Cables enter a robot's base through a steel connector plate, 136 x 160 mm, screwed against a milled face on the casting. This part seals that joint against dust, metal slivers and oil film. From the plate's centre, six M5 screws sit at x = ±62 mm and y = -60, 0 and 60 mm. The casting's opening is 108 mm wide and 142 mm high, with its middle 3 mm below that centre, and connectors and wires fill most of it. Nothing moves, and the plate comes off only for repairs. Make 200 a year.

Oil film rules out natural rubber, so I use NBR sheet. At 200 a year a laser cuts it without a die.

The outline follows the plate, 136 x 160 mm with 5 mm corners. The window is 110 x 142 mm and also sits 3 mm low. It clears the casting's opening by 1 mm at left and right, so no rubber hangs among the wires. This leaves 13 mm of rubber down the sides, where the screws are, with 4.2 mm between each 5.5 mm hole and the window. The bottom strip is the narrowest, at 6 mm.

The sheet is 1.5 mm thick. Tightened by 0.3 mm, it is squeezed by a fifth, enough to follow a milled face and a flat steel plate. Solid rubber keeps its volume, so the edges bulge: the 13 mm sides widen to 13 x 1.5 / 1.2 = 16.25 mm, about 1.6 mm at each edge. Into the casting's opening that makes a lip of about 1.5 mm at most, along the top, which is too short to hang among the wires.

CAD program (FreeCAD, mm):

```python
"""Connector gasket."""

import FreeCAD as App
import Part
from FreeCAD import Vector

CLEAR = {3: 3.4, 4: 4.5, 5: 5.5, 6: 6.6, 8: 9, 10: 11, 16: 18}
PLATE_W = 136
PLATE_H = 160
GASKET_T = 1.5

PLATE_HOLES = [Vector(x, y, 0) for x in (-62, 62) for y in (-60, 0, 60)]


def oblong(w, h, r, thickness, x=0, y=0):
    """A block centred on (x, y), its upright edges rounded by r."""
    block = Part.makeBox(w, h, thickness, Vector(x - w / 2, y - h / 2, 0))
    upright = [e for e in block.Edges if e.BoundBox.ZLength > thickness / 2]
    return block.makeFillet(r, upright)


def holes(places, d, depth=50):
    """Plain round holes, right through the sheet."""
    return [Part.makeCylinder(d / 2, 2 * depth, p - Vector(0, 0, depth)) for p in places]


def connector_sheet(thickness):
    sheet = oblong(PLATE_W, PLATE_H, 5, thickness)
    return sheet.cut(holes(PLATE_HOLES, CLEAR[5]))


gasket = connector_sheet(GASKET_T)
gasket = gasket.cut(oblong(110, 142, 4, GASKET_T, 0, -3))

result = gasket
Part.show(result)
```
